This body links a robot's bending joint (axis y) to its tool joint (axis z, tool toward -z); 400 a year. Its datum is where the axes cross. At y = -48 it meets a 64 mm reducer output with eight M6 on a 34 mm circle and an 8 mm pin at 26 mm; the screws' heads bear on a steel ring, 45 mm outside, 20 mm inside and 2 mm thick. At y = 48.5 it takes a journal, bored 46 mm for leads, with six M4 on 55.5 mm; the journal's 64.4 mm foot floats in a 65 mm seat until its bearing in the fork has centred it, and is then screwed tight. At z = -70 it seats a 93 mm motor plate, 12 mm thick, with four M5 on 80 mm; the tool joint's reducer follows in the same seat with a 93 mm flange, 18 mm thick. The motor, 60 mm square, reaches z = 50, and its plugs 13 mm further; both go in from +z. A lid of 106 x 88 mm, 8 mm thick, closes that end with four M4 at x = ±45.5, y = ±35. The fork round it is 106 mm wide inside, and behind the axis 110 mm is free. Peak torque about y is 204 N m.

The body is a shell round the motor, with two precise seats and a loose one for the journal, so a casting saves most of the cutting. At 400 a year that means sand casting in A356, parted through both axes and milled from four sides.

It is 103 mm wide, which leaves 1.5 mm to each cheek of the fork. The lid face lies at z = 82, high enough for the plugs and their leads. Its corners swing on 98 mm, and the upper edges of the 8 mm lid on 103 mm, inside the free 110.

The output's screws clamp an 8 mm floor. At 13 kN each they hold 8 × 13 × 0.15 × 17 = 265 N m by friction, above the 204 N m peak, so the pin only sets the angle. The tool end is a round nose of 102 mm with 4.5 mm of wall round the 93 mm seat.

CAD program (FreeCAD, mm):

```python
"""Wrist body."""

import math
import FreeCAD as App
import Part
from FreeCAD import Vector

STOCK = 3  # machining stock on castings
LEAD = 0.8  # lead-in chamfer of pilots and seats
MARK_W, MARK_L, MARK_DEPTH = 3, 5, 2  # zero marks: a notch to each side of a seam, which one 3 mm key enters when the axis stands on its mark
PITCH = {4: 0.7, 5: 0.8}
CLEARANCE = {6: 6.6}
TAP_DRILL = {4: 3.3, 5: 4.2}

X, Y, Z = Vector(1, 0, 0), Vector(0, 1, 0), Vector(0, 0, 1)


def polar(radius, angle):
    return radius * math.cos(math.radians(angle)), radius * math.sin(math.radians(angle))


def bolt_circle(d, count, first=0):
    return [polar(d / 2, first + 360 * k / count) for k in range(count)]


def corners(x, y):
    return [(x, y), (-x, y), (-x, -y), (x, -y)]


def outline(points):
    """A closed wire through (point, corner radius) pairs."""
    turns = []
    for k, (corner, radius) in enumerate(points):
        if not radius:
            turns.append([corner])
            continue
        a = (points[k - 1][0] - corner).normalize()
        b = (points[(k + 1) % len(points)][0] - corner).normalize()
        half = a.getAngle(b) / 2
        inward = (a + b).normalize()
        reach = radius / math.tan(half)
        turns.append([corner + a * reach, corner + inward * (radius / math.sin(half) - radius), corner + b * reach])
    edges = []
    for k, turn in enumerate(turns):
        if len(turn) == 3:
            edges.append(Part.Arc(*turn).toShape())
        edges.append(Part.LineSegment(turn[-1], turns[(k + 1) % len(turns)][0]).toShape())
    return Part.Wire(edges)


def bore(at, way, d, depth):
    """A round seat with a lead-in chamfer."""
    seat = Part.makeCylinder(d / 2, depth, at, way)
    return seat.fuse(Part.makeCone(d / 2 + LEAD, d / 2, LEAD, at, way))


def tapped(at, way, size, depth):
    """A blind thread, with its tap drill three pitches deeper."""
    thread = Part.makeCylinder(size / 2, depth, at, way)
    return thread.fuse(Part.makeCylinder(TAP_DRILL[size] / 2, depth + 3 * PITCH[size], at, way))


CHEEK_R = 75
BEARING_BORE = 65
WRIST_Y, WRIST_TOP, WRIST_NOSE_R, WRIST_NOSE_Z = 51.5, 82, 51, -99.5
LID_X = 53
LID_Y = 44
J5_OUTPUT_Y, J5_OUTPUT_D, J5_OUTPUT_T, J5_OUTPUT_HOLES, J5_OUTPUT_DOWEL = -48, 64, 8, bolt_circle(34, 8, 22.5), (26, 0)
JOURNAL_Y, JOURNAL_BORE, JOURNAL_HOLES = 48.5, 46, bolt_circle(55.5, 6)
WRIST_ROOM = 38.5
J6_SEAT_Z, J6_FLANGE_D, J6_PLATE_HOLES = -70, 93, bolt_circle(80, 4)  # size 20 strain wave unit
LID_HOLES = corners(45.5, 35)


def wrist_outside():
    side = WRIST_Y + 4
    cheeks = Part.makeCylinder(CHEEK_R, 2 * side, Vector(0, -side, 0), Y)
    nose_end = WRIST_NOSE_Z - STOCK
    nose = Part.makeCylinder(WRIST_NOSE_R, -30 - nose_end, Vector(0, 0, nose_end))
    wrist = cheeks.fuse(nose).removeSplitter()
    # the curve where the nose meets the cheeks
    seam = [e for e in wrist.Edges if -CHEEK_R < e.CenterOfMass.z < -WRIST_NOSE_R]
    wrist = wrist.makeFillet(2, seam)

    sections = []
    for z, x, y in ((22, 70, LID_Y + 4), (WRIST_TOP + STOCK, LID_X, LID_Y)):
        sections.append(outline([
            (Vector(-x, -y, z), 9), (Vector(0, -y - 1.2, z), 0), (Vector(x, -y, z), 9),
            (Vector(x, y, z), 9), (Vector(0, y + 1.2, z), 0), (Vector(-x, y, z), 9),
        ]))
    return wrist.fuse(Part.makeLoft(sections, True, True)).removeSplitter()


def wrist_core():
    """Room for the J6 motor and its leads."""
    shaft = outline([(Vector(x, y, -40), 10) for x, y in corners(38, WRIST_ROOM)])
    shaft = Part.Face(shaft).extrude(Z * (WRIST_TOP + STOCK + 40))
    room = outline([(Vector(x, -WRIST_ROOM, z), 38) for x, z in corners(64, 46)])
    room = Part.Face(room).extrude(Y * (2 * WRIST_ROOM))
    # a servo motor's square, with its corners turned off
    low = J6_SEAT_Z - 5
    motor = Part.makeBox(64, 64, -30 - low, Vector(-32, -32, low))
    motor = motor.common(Part.makeCylinder(84 / 2, -30 - low, Vector(0, 0, low)))
    return shaft.multiFuse([room, motor]).removeSplitter()


# machined sides, lid face and nose face
machined = Part.makeBox(
    2 * CHEEK_R + 4, 2 * WRIST_Y, WRIST_TOP - WRIST_NOSE_Z,
    Vector(-CHEEK_R - 2, -WRIST_Y, WRIST_NOSE_Z),
)
wrist = wrist_outside().common(machined)
wrist = wrist.cut(wrist_core())

# seats, and the cable way with the screw seat opposite
screw_seat_y = J5_OUTPUT_Y + J5_OUTPUT_T
for seat in (
    bore(Vector(0, -WRIST_Y, 0), Y, J5_OUTPUT_D, WRIST_Y + J5_OUTPUT_Y),
    bore(Vector(0, WRIST_Y, 0), -Y, BEARING_BORE, WRIST_Y - JOURNAL_Y),
    Part.makeCylinder(JOURNAL_BORE / 2, JOURNAL_Y - screw_seat_y, Vector(0, screw_seat_y, 0), Y),
    bore(Vector(0, 0, WRIST_NOSE_Z), Z, J6_FLANGE_D, J6_SEAT_Z - WRIST_NOSE_Z),
):
    wrist = wrist.cut(seat)

# zero mark: a notch in the rim that runs out 7 beyond it
r = MARK_W / 2
inner, outer = CHEEK_R - MARK_DEPTH, CHEEK_R + 7
notch = Part.Wire([
    Part.Arc(Vector(inner + r, WRIST_Y, r), Vector(inner, WRIST_Y, 0), Vector(inner + r, WRIST_Y, -r)).toShape(),
    *Part.makePolygon([
        Vector(inner + r, WRIST_Y, -r), Vector(outer, WRIST_Y, -r),
        Vector(outer, WRIST_Y, r), Vector(inner + r, WRIST_Y, r),
    ]).Edges,
])
wrist = wrist.cut(Part.Face(notch).extrude(Y * -MARK_L))

# the holes through the sides run out into the room inside
holes = [Part.makeCylinder(CLEARANCE[6] / 2, -J5_OUTPUT_Y, Vector(x, J5_OUTPUT_Y, z), Y) for x, z in J5_OUTPUT_HOLES]
holes.append(Part.makeCylinder(8 / 2, -J5_OUTPUT_Y, Vector(J5_OUTPUT_DOWEL[0], J5_OUTPUT_Y, J5_OUTPUT_DOWEL[1]), Y))
holes += [Part.makeCylinder(4 / 2, JOURNAL_Y, Vector(x, JOURNAL_Y, z), -Y) for x, z in JOURNAL_HOLES]
holes += [tapped(Vector(x, y, WRIST_TOP), -Z, 4, 10) for x, y in LID_HOLES]
holes += [tapped(Vector(x, y, J6_SEAT_Z), Z, 5, 11) for x, y in J6_PLATE_HOLES]
for hole in holes:
    wrist = wrist.cut(hole)

result = wrist.removeSplitter()
Part.show(result)
```
